- Needed: 300 a year, one under each small drone, to hold a battery that pilots slide in and out by hand.
- Datum: centre of the frame's flat underside, z up, battery lengthwise along y.
- Battery: 18 wide, 12 high, 69 mm long, width and height ±0.5 mm; 30 g, soft pouch. It must not slide at 5 g, which is 1.5 N.
- Two M2 screws at (±18.03, 0) are available, threading upward into the frame.
- Other screw heads, 3.8 mm across, hang to z = -2 at (0, ±18.03). The pouch must not touch them.
- Two 1.6 mm battery wires come down through a frame window spanning x = 6.3 to 15.9 and y = ±10. Their solder joints, on a board at z = 6, must not take a pull.
- With the battery out, a USB plug fills x = ±5.3, y = 7.3 to 15.9 below the frame.
- Crashes on grass and hall floors.

A rigid holder would be loose on an 11.5 mm pack or jam on a 12.5 mm one, so this is an elastic TPU band. Its opening is 19 x 10.8 mm; a 12 mm pack stretches it by 1.2 mm. I expect slip at about 14 N, and 3.5 N with a thin pack, to be tested against the 1.5 N load.

The top bar is 3.2 mm thick, which holds the pouch 1.2 mm below the neighbouring screw heads. Both mouths flare to about 12 mm high, so the pack starts easily. A 10 mm length leaves the USB plug free.

Tabs 1 mm thick take the two screws. A fork rises through the frame's window, and its 1.3 mm slot pinches the 1.6 mm wires. A sloping groove leads them away.

It is moulded, parting across the middle of the band so that both flares release. A slide forms the screw holes.

The model, in build123d:

```python
"""Battery loop. An elastic band that pulls the pack against its thick top bar, with a tab to each side stack screw.

Here z = 0 is the bottom of the band; the frame's underside, the brief's datum, lies at z = 15."""

from math import sqrt
from build123d import *

UP = (Align.CENTER, Align.CENTER, Align.MIN)
STACK_PITCH = 25.5  # the 25.5 mm M2 board pattern, turned 45 degrees
STACK_R = STACK_PITCH / sqrt(2)
M2_CLEAR = 2.2
LOOP_W, LOOP_H, LOOP_L, LOOP_WALL = 21, 15, 10, 1
PACK_H, LOOP_STRETCH = 12, 1.2  # the pack then slips at about 14 N, a thin one at 3.5
LOOP_SEAT = LOOP_H - LOOP_WALL - PACK_H + LOOP_STRETCH  # the top bar: a soft seat, which holds the pack 1.2 off the end screws' heads
LOOP_RAMP = (1.8, 1)  # length and height of the lead-in at each mouth
LEAD_FORK = (8.4, 1.3, 3.6, 4)  # place, slot, length and height of a fork that pinches both battery leads
LEAD_RELIEF = (8.2, 1.3, 25)  # place, radius and slope of a groove by which they leave
LOOP_TAB_TIP, LOOP_TAB_SHOULDER = 21.6, 18.3

floor, seat, end = LOOP_WALL, LOOP_H - LOOP_SEAT, LOOP_L / 2
(ramp_l, ramp_h), (fork_x, slot, fork_l, fork_h), (relief_x, relief_r, slope) = LOOP_RAMP, LEAD_FORK, LEAD_RELIEF
with BuildPart() as opening:
    with BuildSketch(Plane.YZ):
        half = [(end - ramp_l, floor), (end, floor - ramp_h / 4), (end, seat + ramp_h), (end - ramp_l, seat)]
        Polygon(*half, *[(-y, z) for y, z in reversed(half)], align=None)
    extrude(amount=LOOP_W / 2 - LOOP_WALL, both=True)
    fillet([edge for edge in opening.edges() if abs((edge % 0.5).Y) > 0.5], 0.3)
with BuildPart() as loop:
    with BuildSketch(Plane.XZ) as band:
        Rectangle(LOOP_W, LOOP_H, align=(Align.CENTER, Align.MIN))
        fillet(band.vertices().group_by(Axis.Y)[0], LOOP_WALL * 0.8)
    extrude(amount=end, both=True)
    add(opening.part, mode=Mode.SUBTRACT)
    with BuildSketch(Plane.XY.offset(LOOP_H)) as tabs:
        half = [(LOOP_TAB_SHOULDER, -end), (LOOP_TAB_TIP, 0), (LOOP_TAB_SHOULDER, end)]
        Polygon(*half, *[(-x, -y) for x, y in half], align=None)
        fillet(tabs.vertices().filter_by_position(Axis.Y, -1, 1), 2)
        with GridLocations(2 * STACK_R, 0, 2, 1):
            Circle(M2_CLEAR / 2, mode=Mode.SUBTRACT)
    extrude(amount=-LOOP_WALL)
    with BuildSketch(Plane.XZ) as fork:
        with Locations((fork_x, LOOP_H)):
            Rectangle(slot + 2 * LOOP_WALL, fork_h, align=(Align.CENTER, Align.MIN))
            Rectangle(slot, fork_h, align=(Align.CENTER, Align.MIN), mode=Mode.SUBTRACT)
        chamfer(fork.vertices().group_by(Axis.Y)[-1], 0.3)
    extrude(amount=fork_l / 2, both=True)
    with Locations((relief_x, -fork_l / 2 - 0.4, LOOP_H + relief_r)):
        Cylinder(relief_r, LOOP_L, rotation=(90 + slope, 0, 0), align=UP, mode=Mode.SUBTRACT)

result = loop.part
```
